At the upper end of a welding robot's lower arm, nine M10 screws hold the elbow's reducer. Their heads lie in open pockets that fill with spatter and grinding dust, and then no key goes in. Close them off.

From the hub's centre: the pockets are 18 mm across on a 92 circle, and the heads end 1 mm below the surface. A grease plug in the middle also lies below it. The milled flat round them is 138 in diameter, and beyond it the casting curves up. Three M4 threads, 8 deep, are ready on a 118 circle. Nothing loads the part except a knock now and then. It comes off for service. Quantity: 300 a year.

Everything to be covered lies below one flat, so a plain disc will do. The pockets reach out to a radius of 55 and the threads sit at 59. A diameter of 134 covers both, leaves almost 6 mm of metal outside each screw hole, and stays 2 mm inside the milled flat, clear of the curved casting.

I use 2 mm mild steel. It shrugs off spatter that would melt through a plastic cap, and stays flat when knocked. Three 4.5 mm holes take the M4 screws. The disc is cut by laser, needs no tool of its own, and is tumbled to take the sharp edge off before painting.

CAD program (FreeCAD, mm):

```python
"""Hub cover."""

import math
import FreeCAD as App
import Part
from FreeCAD import Vector

CLEAR = {3: 3.4, 4: 4.5, 5: 5.5, 6: 6.6, 8: 9, 10: 11, 12: 13.5, 16: 18}


def polar(r, angle):
    return r * math.cos(math.radians(angle)), r * math.sin(math.radians(angle))


def circle_of(pcd, count, start=0):
    return [polar(pcd / 2, start + 360 * k / count) for k in range(count)]


HUB_COVER_SPOTS = circle_of(118, 3, 30)
HUB_COVER_D, HUB_COVER_T = 134, 2

cover = Part.makeCylinder(HUB_COVER_D / 2, HUB_COVER_T)
for x, y in HUB_COVER_SPOTS:
    cover = cover.cut(Part.makeCylinder(CLEAR[4] / 2, HUB_COVER_T + 2, Vector(x, y, -1)))

result = cover
Part.show(result)
```
